A small geared stepper turns a camera head through one gear pair, and this is the gear on the motor. Take the motor's mounting face as z = 0 and its shaft as the axis.

The shaft is 5 mm across. From z 4 mm up to its tip at z 10 mm it has two flats, 3 mm apart. The driven gear is acetal, with 44 teeth of module 0.6 and 20° pressure angle, on an axis 19.8 mm away; its teeth lie from z 4.2 to 6.9 mm. A fixed cup of 8 mm diameter surrounds the shaft's tip, with its face at z 8.5 mm.

The driven gear needs up to 25 mN m at 35°/s, in both directions. Assembly is by hand, and no endwise load may reach the motor. We build 60,000 a year, for dry indoor use.

The centre distance settles the teeth: 2 x 19.8/0.6 - 44 = 22. The pinion therefore halves the torque to 12.5 mN m, which is 1.9 N at its 6.6 mm pitch radius. Over 2.7 mm of meshing width, with a form factor of 0.33, the tooth root sees about 3.6 MPa.

That is light enough for plastic. I mould it in PA6, which runs better against acetal than acetal does. The mould parts above the teeth, so they come out of one half.

The teeth are 3.2 mm wide and cover the mating gear. The 8 mm hub is 4.2 mm high, so it alone meets the cup, with 0.3 mm of float. The bore follows the shaft's two flats with 0.04 mm of slip and a 0.3 mm lead-in. The pinion slides on by hand, and the cup keeps it there without a screw or a press fit.

CAD program (CadQuery, mm):

```python
"""Pinion. Slides on the motor's flats and floats under the fixed cup. Here z = 0 is its underside, 4 mm above the motor's mounting face."""

import math
import cadquery as cq

HUB_SLIP = 0.04  # hubs slide onto their flatted shafts by hand, and are trapped endwise
STEP_SHAFT_D = 5
STEP_FLATS = 3
STEP_HUB_D = 8
MODULE = 0.6
PINION_TEETH = 22
BACKLASH = 0.2
PINION_W = 3.2
PINION_H = 4.2


def sin(degrees):
    return math.sin(math.radians(degrees))


def cos(degrees):
    return math.cos(math.radians(degrees))


def double_d(d, flats):
    r, y = d / 2, flats / 2
    x = math.sqrt(r**2 - y**2)
    return (
        cq.Workplane("XY")
        .moveTo(-x, -y)
        .lineTo(x, -y)
        .threePointArc((r, 0), (x, y))
        .lineTo(-x, y)
        .threePointArc((-r, 0), (-x, -y))
        .close()
    )


def spur_gear(teeth):
    """Involute teeth at 20 degrees with a tooth on +y; each flank is one arc through three points of the involute."""
    pitch = MODULE * teeth / 2
    base, root, tip = pitch * cos(20), pitch - 1.25 * MODULE, pitch + MODULE
    start = max(base, root)

    def involute(radius):
        angle = math.acos(min(base / radius, 1))
        return math.degrees(math.tan(angle) - angle)

    def flank(radius, middle, side):
        half = 90 / teeth - math.degrees(BACKLASH / 4 / pitch) + involute(pitch) - involute(radius)
        return radius * cos(middle + side * half), radius * sin(middle + side * half)

    shape = cq.Workplane("XY").moveTo(*flank(start, 90, -1))
    for k in range(teeth):
        middle, following = (90 + n * 360 / teeth for n in (k, k + 1))
        shape = (
            shape.threePointArc(flank(pitch, middle, -1), flank(tip, middle, -1))
            .lineTo(*flank(tip, middle, 1))
            .threePointArc(flank(pitch, middle, 1), flank(start, middle, 1))
        )
        if root < start:
            shape = shape.lineTo(*flank(root, middle, 1)).lineTo(*flank(root, following, -1))
        if k < teeth - 1:
            shape = shape.lineTo(*flank(start, following, -1))
    return shape.close()


pinion = (
    spur_gear(PINION_TEETH)
    .extrude(PINION_W)
    .rotate((0, 0, 0), (0, 0, 1), 180 / PINION_TEETH)
    .union(cq.Workplane("XY").circle(STEP_HUB_D / 2).extrude(PINION_H))
    .cut(double_d(STEP_SHAFT_D + HUB_SLIP, STEP_FLATS + HUB_SLIP).extrude(PINION_H))
    .cut(double_d(STEP_SHAFT_D + 0.64, STEP_FLATS + 0.64).extrude(0.3, taper=45))
)

result = pinion
```
